The door of a gas box latches itself when pushed shut. We need the piece on the box that its sprung bolt catches in.

Measure from the left edge of the door opening and from the front face of the flange beside it. That flange is 3 mm steel with 24 mm of flat back. The bolt is 14 mm deep and 16 mm high. With the door shut, its flat front face is 22 mm behind the datum face, and its tip ends 2 mm short of the opening's edge. It can spring back 12 mm. Its rear corner slopes at 45° to ride over an obstacle.

Seal pressure and a hard pull on the door put 215 N outward on the bolt. The shut door must not lift off its hinge pins, which takes 12 mm of lift. Stay within 20 mm of the opening's edge, as the latch case passes there. Indoors, 200 a year.

The bolt needs something to ride over, a hole to drop into and an edge to pull against. A folded angle gives all three. It is laser-cut from 3 mm DC01, bent once, welded to the flange and powder-coated.

The 34 mm foot lies behind the flange, so a pull on the door presses it against the flange's edge, and the weld at its far end holds only 215 x 8.5 / 24 = 76 N. The 47 mm leg runs back into the box with its face 10 mm inside the opening. The bolt therefore reaches 8 mm past that face, and needs 8 of its 12 mm to ride over. It first meets the outside of the bend, whose 6 mm radius gives it a smooth start.

The slot is 16 x 22 mm. Its front edge lies at 22 mm, where the bolt's flat face bears. The bolt has 3 mm above it, so the door can't rise the 12 mm that would free it.

The piece is 60 mm high. Where the foot overhangs the flange it sees 215 x 8.5 / 90 mm³ = 20 MPa.

CAD program (OpenSCAD, mm):

```openscad
// Keeper. The bolt shoots into its slot, so a shut door can be neither pulled open nor lifted off its pins.
// The origin lies 10 mm inside the opening's edge and 3 mm behind the flange's front face, at the bolt's mid-height; y runs back into the box.

$fn = 96;

T = 3;
BOLT_Y = 22;
KEEPER = [34, 47, 60];
KEEPER_SLOT = [16, 22];
eps = 0.01;

foot = KEEPER[0];
leg = KEEPER[1];
high = KEEPER[2];

// Rectangle with its lower right corner at the origin, rounded there.
module rounded_corner(width, height, r) {
    hull() {
        translate([-r, r]) circle(r);
        translate([-width, 0]) square([width - r, height]);
        translate([-width, r]) square([width, height - r]);
    }
}

// Bent sheet seen along its bend, with the outside of the bend at the origin.
module folded(foot, leg, t = T) {
    difference() {
        rounded_corner(foot, leg, 2 * t);
        translate([-t, t]) rounded_corner(foot, leg, t);
    }
}

module rectangle_rounded(size, r) {
    offset(r = r) square([size[0] - 2 * r, size[1] - 2 * r], center = true);
}

difference() {
    linear_extrude(high, center = true) folded(foot, leg);
    translate([-T - eps, BOLT_Y - T + KEEPER_SLOT[0] / 2, 0])
        rotate([90, 0, 90])
            linear_extrude(T + 2 * eps) rectangle_rounded(KEEPER_SLOT, 1.5);
}
```
